The tiller head of a walk-behind truck has a large safety button on top. If it is pushed against a person's body, the truck backs off. The button swings on a pin in front of the head; this part holds that pin. Datum: middle of the head's top; x rearward, y sideways, z up along the head, in mm.

- Pin: 5 diameter, 60 long, along y at x = −55, z = 12. It must stay put while the button turns on it.
- The button's three eyes lie within y = ±26.7.
- Fix with two M4 screws at y = ±16, z = −35, on spacers that end at x = −43.
- The button's tail hangs down in front, to z = −3, with its rear face at x = −46. Give it a stop at rest.
- Above z = 5, leave x = −49 to −43 free for the button.
- A person may push with 300 N.
- 200 a year.

The pin needs an ear on each side of the button, and the screws need a face between them. That is a U, bent twice from one laser-cut blank of 3 mm S235 and painted black.

The web lies on the spacers, from x = −43 to −46. Its front face is therefore where the button's tail comes to rest. The web ends at z = 3, so tail and web overlap by 6 mm. Above that it is cut away to free the button, and only the ears go on up, to z = 19.

The ears stand 54 mm apart inside, which leaves the eyes 0.3 mm on each side. The pin's holes are reamed in line after bending, 0.03 mm under size, so the pin is a press fit in the ears and the button turns on it.

If the whole push reaches the pin, the web bends with 300 × 10.5 / 76.5 = 41 MPa beside the screw holes. Thinner sheet would hold, but would give the pin a poorer grip.

The ears stand close beside a button that is meant to meet a person's body, and square corners could cut. The blank therefore has a radius of 5 mm on all three free corners of each ear, two at the top and one at the lower front, and its edges are broken by 0.5 mm before painting. The least wall beside the pin's holes stays 3.5 mm.

CAD program (build123d, mm):

```python
"""Belly bracket."""

from functools import cache
from math import radians, tan
from build123d import *

CLEAR = {3: 3.4, 4: 4.5, 5: 5.5, 6: 6.6, 8: 9, 10: 11, 12: 13.5, 16: 17.5, 20: 22}  # ISO 273, medium
PIN_TIGHT = 0.03
SHELL_WALL = 3
HEAD_ROWS = [(0, 58, 58), (60, 70, 72), (150, 78, 84), (225, 82, 92), (260, 78, 88)]  # height, depth, width
THROTTLE_Z, HEAD_TOP = HEAD_ROWS[-2][0], HEAD_ROWS[-1][0]
THROTTLE = (40, 56, 36)
THROTTLE_SCREW_Y = 16
BELLY_HINGE = (-55, 12)
BELLY_PIN_D = 5
BRACKET_T, BRACKET_SPACER, BRACKET_HALF, BRACKET_TOP = 3, 20, 27, 3
BRACKET_X = -THROTTLE[0] / 2 - SHELL_WALL - BRACKET_SPACER
BRACKET_R = 5  # on the ears' free corners; all edges are also broken by 0.5 before painting, which isn't drawn
X, Y, Z = Vector(1, 0, 0), Vector(0, 1, 0), Vector(0, 0, 1)
SIDES = (-1, 1)  # left, right
CUT = Mode.SUBTRACT


def at(x=0, y=0, z=0, axis=Z, across=None):
    """A place whose own z runs along axis and whose own x along across."""
    return Location(Plane((x, y, z), across or (Y if abs(axis.X) > 0.9 else X), axis))


def symmetric(*half, axis="x"):
    """The corners of an outline from its half on one side of that axis."""
    return [*half, *((c[0], -c[1], *c[2:]) if axis == "x" else (-c[0], *c[1:]) for c in reversed(half))]


def block(x0, x1, y0, y1, z0, z1, r=0, mode=Mode.ADD):
    """A box between two corners, its upright edges rounded by r."""
    box = Solid.make_box(x1 - x0, y1 - y0, z1 - z0, Plane((x0, y0, z0)))
    add(box.fillet(r, box.edges().filter_by(Axis.Z)) if r else box, mode=mode)


def bores(d, depth, *places, tip=False):
    """Holes into the faces at these places; with tip they end in the drill's point."""
    point_h = d / 2 / tan(radians(59)) if tip else 0
    half = Face(Wire.make_polygon([(0, 0, 0), (d / 2, 0, 0), (d / 2, 0, -depth), (0, 0, -depth - point_h)]))
    with Locations(*places):
        add(Solid.revolve(half, 360, Axis.Z), mode=CUT)


def folded(plane, t, r, *middle):
    """The section of a sheet bent along its middle line, with inside radius r."""
    with BuildSketch(plane) as section:
        with BuildLine():
            FilletPolyline(*middle, radius=r + t / 2)
        trace(line_width=t)
    return section.sketch


@cache
def make_belly_bracket():
    """Drawn about the middle of the head's top; it stands on the throttle's front screws."""
    (x, z), t, screws = BELLY_HINGE, BRACKET_T, THROTTLE_Z - HEAD_TOP
    with BuildPart() as bracket:
        extrude(folded(Plane.XY.offset(screws - 8), t, t, *symmetric((x - 8, BRACKET_HALF + t / 2), (BRACKET_X - t / 2, BRACKET_HALF + t / 2))), z + 15 - screws, Z)
        block(BRACKET_X - 2 * t, BRACKET_X, -BRACKET_HALF - t, BRACKET_HALF + t, BRACKET_TOP, z + 7, mode=CUT)
        # the short edges along y are the ears' corners; the one at the web's top is an inside corner and stays
        fillet([e for e in bracket.edges().filter_by(Axis.Y) if e.length < 2 * t and abs(e.center().Z - BRACKET_TOP) > 1], BRACKET_R)
        bores(CLEAR[4], t, *[at(BRACKET_X, s * THROTTLE_SCREW_Y, screws, X) for s in SIDES])
        bores(BELLY_PIN_D - PIN_TIGHT, 2 * (BRACKET_HALF + t), at(x, BRACKET_HALF + t, z, Y))
    return bracket.part


result = make_belly_bracket()
```
